A 194 g electronic pipette stands on this part, which closes the body from below, must stay within 100 x 65 mm, and should hold on a 10° slope. With x back, y right and z up from the bench, it meets a circuit board's underside at z 5.2, clamped by screws from below at (5, ±18) and (−15, 0); a keypad of 49 x 17.4 mm with a 52 x 20 mm flange, centred at (−32.7, 0, 38.5) and leaning back 12°; that keypad's clamp, screwed at (−25.6, ±12.6, 36) along axes leaning back 40° from upright; a 28 x 16.5 mm display window centred at (−14.7, −19.1, 17.7), facing left, 23° forward and 5° down, its raised face 23.8 x 12.9 mm; a charging plug, whose grip needs room of 12.8 x 7.2 mm, entering from the right at x −6, z 8.1, up to an inner wall at y 19.5; and two upper shells, whose seam falls from z 70 in front to about 10 at the heel. Drips and 70% ethanol reach it, and 10,000 are wanted yearly.

The front stands 70 mm high and leans back, so a core drawn straight up would be trapped beneath it. I draw the mould 40° from upright, toward the low heel, which is also the direction of the clamp's screws. The part is PC-ABS, with 2.4 mm side walls and a 2 mm floor and front.

- Three domes rise from the floor to z 5.2 and carry the board. Their screw holes are square and their head seats conical, shapes that the slanted draw can form.
- The keypad's opening leaves 0.1 mm all round.
- An inner lip, 1.4 mm high, stands inside the upper shells, so drips run down outside the joint.
- A collar leads from the charging opening to the inner wall. Its sill falls about 1.4 mm outward and drains.
- An oval dish surrounds the display's opening. Behind it, a plain 2.4 mm side wall would stand about 0.2 mm proud of the window's flat seat at the lower front corner and hold the window off it. So the seat is let into the wall there, with 0.2 mm of room round the window. This leaves just over 1 mm of wall under the dish's edge, on a spot about 2 mm across, and the core still draws clear.

One slide forms the display's bezel and another the charging opening.

The model, in CadQuery:

```python
"""Base."""

from math import cos, radians, sin, tan
import cadquery as cq

WALL, SEAM, DRAFT = 2, 0.2, 0.6
PILOT, CLEAR, HEAD, BOSS, BITE = 1.7, 2.4, 4.6, 4.4, 5.6  # holes and bosses for 2.2 tapping screws
NOSE_X, NOSE_Z, NOSE_R, SLOPE = -47, 110.7, 10.5, 21
NOZZLE = cq.Plane((NOSE_X, 0, NOSE_Z), (0, 0, 1), (1, 0, 0)).rotated((0, SLOPE, 0))  # z runs back along the nozzle
CHIN, BROW = (NOZZLE.toWorldCoords((r, 0, 0)) for r in (-NOSE_R, NOSE_R))
ROWS = [  # from the floor, up the grip and round into the nose: front x z, widest x z, half width, rear x z, fullness front and rear
    (-35, 0, 6.5, 0, 25, 32, 0, 0.4, 0.85),
    (-38, 8, 6, 8, 27, 40, 8, 0.4, 0.85),
    (-40.5, 15, 4.5, 15, 28, 51, 15, 0.39, 0.82),
    (-41, 22, 2, 22, 28.5, 48.5, 22, 0.39, 0.74),
    (-40.5, 29, 0, 29, 28.5, 44, 29, 0.39, 0.66),
    (-39.5, 35, 0, 35, 28, 33.5, 35, 0.41, 0.59),
    (-38.5, 42, 1, 42, 24.5, 24, 42, 0.47, 0.55),
    (-35.5, 50, 3, 50, 21, 22.5, 50, 0.53, 0.55),
    (-31.5, 60, 5, 60, 19.5, 23.5, 60, 0.55, 0.55),
    (-24.5, 70, 6.5, 71, 18.5, 25, 71, 0.55, 0.55),
    (-22, 80, 8, 83, 18, 26, 83, 0.55, 0.55),
    (-22.5, 88.5, 9, 96, 18, 27, 96, 0.55, 0.55),
    (-24, 95.5, 8.5, 108, 18, 27.5, 109, 0.58, 0.55),
    (-25.5, 99.5, 7.5, 118, 17.7, 28, 122, 0.62, 0.55),
    (-27, 100.5, 6.5, 124, 17.5, 28.5, 134, 0.65, 0.6),
    (-28.2, 100.6, 5, 127.5, 17.3, 29, 141.5, 0.66, 0.62),
    (-29.4, 100.7, 2.5, 129, 17.1, 18.5, 144, 0.65, 0.63),
    (-30.6, 100.7, -1, 128.5, 16.8, 9, 149, 0.64, 0.62),
    (-31.8, 100.7, -5, 127, 16.5, -0.5, 146, 0.63, 0.62),
    (-33.2, 100.7, -11, 124.5, 16, -12.5, 150, 0.61, 0.59),
    (-35.5, 100.7, -20, 121, 15, -24, 137, 0.59, 0.58),
    (-39, 100.8, -33, 116, 13, -38, 130.5, 0.57, 0.56),
    (CHIN.x, CHIN.z, NOSE_X, NOSE_Z, NOSE_R, BROW.x, BROW.z, 0.55, 0.55)]
BASE_SEAM = [(-30, 70), (-26, 70), (-24.5, 67), (-23.5, 57), (-22.3, 47), (-19.5, 39.5), (-14, 34.8), (-6.5, 31.7), (0.5, 28), (7, 22), (17, 13.5), (28, 9.8), (39, 10.8), (54, 12)]
HEEL_EDGE = (30, 10.2)  # x z from which the base's rim is blunt
BASE_DRAW = 40  # the base leaves its mould, and goes on, at this angle from upright
DRAW = cq.Vector(sin(radians(BASE_DRAW)), 0, cos(radians(BASE_DRAW)))
REBATE_IN = 0.95
BASE_WALL, BASE_LIP, BASE_LIP_IN, BASE_LIP_TO = 2.4, 1.4, 1.2, (26, 0, 10)  # shell and cover lap over it, up to the overhanging heel, so that drips stay outside
KEYS = cq.Plane((-32.7, 0, 38.5), (0, 0, 1), (-1, 0, 0)).rotated((0, 12, 0))
PAD = (24.5, 8.7)
CLAMP_Y = 12.6
CLAMP_SEAT = cq.Plane(KEYS.toWorldCoords((-1, 0, -7.5)), (0, 1, 0), DRAW)  # its screws lie along the base's draw
DISPLAY = cq.Plane((-16.5, -23.4, 17.3), (1, 0, 0), (0, -1, 0)).rotated((0, -23, 0)).rotated((5, 0, 0))
DISH, OPENING, LCD, LCD_DEPTH = (19.5, 12), (24.5, 13), (28, 16.5, 2.8), 4.7
DRIVE_X = 5
BOARD_Z = 5.2
BOARD_T = 1.2
LEGS = [(DRIVE_X, 18), (DRIVE_X, -18), (-15, 0)]
USB_X = -6
USB_Y = 19.5
USB_PLUG = (12.8, 7.2)
USB_Z = BOARD_Z + BOARD_T + 1.7
USB_FACE = cq.Plane((USB_X, USB_Y + SEAM + 0.05, BOARD_Z), normal=cq.Vector(0, 1, 0) - DRAW * tan(radians(DRAFT)))


def row(u):
    """The rows blended smoothly; u counts rows."""
    rows = [[2 * a - b for a, b in zip(ROWS[0], ROWS[1])], *ROWS, [2 * a - b for a, b in zip(ROWS[-1], ROWS[-2])]]
    i = max(0, min(int(u), len(ROWS) - 2))
    t = u - i
    shares = ((1 - t) ** 3, 3 * t**3 - 6 * t * t + 4, -3 * t**3 + 3 * t * t + 3 * t + 1, t**3)
    return [sum(s * v for s, v in zip(shares, column)) / 6 for column in zip(*rows[i:i + 4])]


def spot(u, v):
    """A point of the body's right side; v runs from -1 at the front through 0 at the widest line to 1 at the rear."""
    fx, fz, mx, mz, half, rx, rz, front, rear = row(u)
    x, z, full = (fx, fz, front) if v < 0 else (rx, rz, rear)
    t = 1 - abs(v)
    b = ((1 - t) ** 3, 3 * t * (1 - t) ** 2, 3 * t * t * (1 - t), t**3)
    out = b[0] + b[1] + b[2] * full
    return cq.Vector(mx + (x - mx) * out, half * (b[1] * (0.55 + full) / 2 + b[2] + b[3]), mz + (z - mz) * out)


def under(u, v, depth):
    """The point that lies depth under the skin; the floor and the nose stay flat."""
    inward = (spot(u, v + 1e-4) - spot(u, v - 1e-4)).cross(spot(u + 1e-4, v) - spot(u - 1e-4, v)).normalized()
    end = {0: cq.Vector(0, 0, 1), len(ROWS) - 1: NOZZLE.zDir}.get(u, cq.Vector(0, 0, 0))
    inward = inward - end * inward.dot(end)
    p = spot(u, v) + inward * (depth / inward.Length**2)
    return cq.Vector(p.x, p.y * (abs(v) < 1), p.z)


def skin(depth=0):
    """The whole body, or the body less a skin of that depth."""
    points = [[under(i / 4, j / 16, depth) for j in range(-16, 17)] for i in range(4 * len(ROWS) - 3)]
    side = cq.Face.makeSplineApprox(points, tol=0.03, minDeg=3)
    ends = [
        cq.Face.makeFromWires(cq.Wire.assembleEdges([edge, edge.mirror("XZ")]))
        for edge in side.Edges() if edge.Center().y > 1
    ]
    return cq.Solid.makeSolid(cq.Shell.makeShell([side, side.mirror("XZ"), *ends]))


def beyond(plane, offset=0):
    """All that lies on the side to which the plane faces."""
    return cq.Workplane(plane).workplane(offset=offset).rect(400, 400).extrude(200)


def base_side(along=0):
    """The region under the base's seam, through the whole width; the seam may be shifted along the base's draw."""
    return (
        cq.Workplane("XZ", origin=(along * DRAW.x, 80, along * DRAW.z))
        .spline(BASE_SEAM)
        .lineTo(99, 30).lineTo(99, -60).lineTo(-99, -60).lineTo(-99, 70)
        .close()
        .extrude(160)
    )


def base_plug(depth, start, end, further=0):
    """What lies deeper than depth under the skin at the base's seam, carried along the base's draw."""
    seam = base_side(start).faces("%EXTRUSION").val()
    section = skin(depth).intersect(seam).Faces()[0]
    plug = cq.Solid.extrudeLinear(section, DRAW * (end - start))
    lip_end = cq.Plane(BASE_LIP_TO, normal=DRAW.cross(cq.Vector(0, 1, 0)))
    return cq.Workplane(obj=plug).intersect(beyond(lip_end, -further))


def rounded(width, height, radius):
    """A rectangle with round corners."""
    return cq.Sketch().rect(width, height).vertices().fillet(radius)


def at_display(sketch, y, depth=0):
    """A sketch laid parallel to the display, depth behind it and shifted along Y."""
    return sketch.moved(cq.Location((0, y, 0)) * DISPLAY.location * cq.Location((0, 0, -depth)))


body = skin()


def heel_edge():
    """What would be a feather edge round the base's heel."""
    section = body.intersect(cq.Face.makePlane(120, 120, cq.Vector(0, 0, HEEL_EDGE[1] + 0.05))).Faces()[0]
    inside = cq.Solid.extrudeLinear(section.moved(cq.Location((0, 0, -5))), cq.Vector(0, 0, 10))
    return (
        cq.Workplane(origin=(HEEL_EDGE[0], 0, HEEL_EDGE[1]))
        .box(30, 70, 4, centered=(False, True, False))
        .cut(inside)
    )


# flat behind the display
seat = (
    cq.Workplane(DISPLAY)
    .workplane(offset=-LCD_DEPTH)
    .center(-10, -10)
    .rect(LCD[0] + 22, LCD[1] + 22)
    .extrude(10)
)

# lets the window into the side wall, which would hold its lower front corner off the seat
window_room = cq.Workplane(DISPLAY).rect(LCD[0] + 0.4, LCD[1] + 0.4).extrude(-LCD_DEPTH - 1)

# oval dish round the opening, both drawn along Y
dish = cq.Workplane().placeSketch(
    at_display(cq.Sketch().ellipse(DISH[0] - 1.5, DISH[1] - 1.5), 8),
    at_display(cq.Sketch().ellipse(DISH[0] + 1, DISH[1] + 1), -2),
).loft()
opening = cq.Workplane().placeSketch(
    at_display(rounded(OPENING[0] - 0.2, OPENING[1] - 0.2, 0.6), 1, LCD_DEPTH),
    at_display(rounded(OPENING[0] + 1.2, OPENING[1] + 1.2, 0.6), -6, LCD_DEPTH),
).loft()
bezel = dish.cut(skin(REBATE_IN)).union(opening)

# for the keypad's clamp
boss_d = BOSS - 0.2
boss_foot = boss_d + 2 * 20 * tan(radians(DRAFT))
bosses = (
    cq.Workplane(CLAMP_SEAT)
    .center(CLAMP_Y + 3, 0)
    .slot2D(6 + boss_d, boss_d)
    .workplane(offset=-20)
    .slot2D(6 + boss_foot, boss_foot)
    .loft()
    .mirror("XZ", union=True)
)

# leads from the opening to the frame's wall round the socket
left, right, top = USB_X - USB_PLUG[0] / 2 - 1.2, USB_X + USB_PLUG[0] / 2 + 1.2, USB_Z + USB_PLUG[1] / 2 + 1.2
collar = (
    cq.Workplane("XZ", origin=(0, USB_Y, 0))
    .polyline([(right, 0), (right, top), (left, top), (left - top, 0)])
    .close()
    .extrude(-10)
    .intersect(beyond(USB_FACE))
)

# its sill drains outward
drop = 3
port = (
    cq.Workplane("XZ", origin=(USB_X, USB_Y - 0.5, USB_Z))
    .placeSketch(
        rounded(USB_PLUG[0], USB_PLUG[1], 2.5),
        rounded(USB_PLUG[0] + drop / 10, USB_PLUG[1] + 1.1 * drop, 2.5).moved(cq.Location((0, -drop / 2, -9.5))),
    )
    .loft()
)

cavity = (
    cq.Workplane(obj=skin(BASE_WALL))
    .intersect(beyond("XY", WALL))
    .cut(beyond(KEYS, -WALL))
    .union(window_room)
    .cut(seat)
    .cut(bosses)
    .cut(collar)
)
for x, y in LEGS:
    cavity = cavity.cut(cq.Solid.makeCone(7.4, 3.4, BOARD_Z - 1, cq.Vector(x, y, 1), cq.Vector(0, 0, 1)))

lip = base_plug(BASE_LIP_IN, -SEAM, BASE_LIP).cut(
    base_plug(BASE_WALL - 0.15, -SEAM, BASE_LIP + 2, 1).translate(DRAW * -1)
)

base = (
    cq.Workplane(obj=body)
    .faces("<Z").edges().fillet(1.5)
    .intersect(base_side())
    .cut(beyond(KEYS))
    .cut(cavity)
    .union(lip)
    .cut(bezel)
    .cut(port)
    .cut(heel_edge())
)
base = base.cut(cq.Workplane(KEYS).workplane(offset=1).ellipse(PAD[0] + 0.1, PAD[1] + 0.1).extrude(-WALL - 1.5))
base = base.cut(
    cq.Workplane(CLAMP_SEAT)
    .pushPoints([(CLAMP_Y, 0), (-CLAMP_Y, 0)])
    .circle(PILOT / 2)
    .extrude(-BITE - 1.5)
)
for x, y in LEGS:  # conical seats and square holes, which the slanted draw can form
    head = cq.Solid.makeCone(
        HEAD / 2, HEAD / 2 + 4 * tan(radians(BASE_DRAW + 2)), 4,
        cq.Vector(x, y, BOARD_Z - 1.8), cq.Vector(0, 0, -1),
    )
    base = base.cut(head).cut(cq.Workplane(origin=(x, y, BOARD_Z)).box(CLEAR, CLEAR, 5))

result = base
```
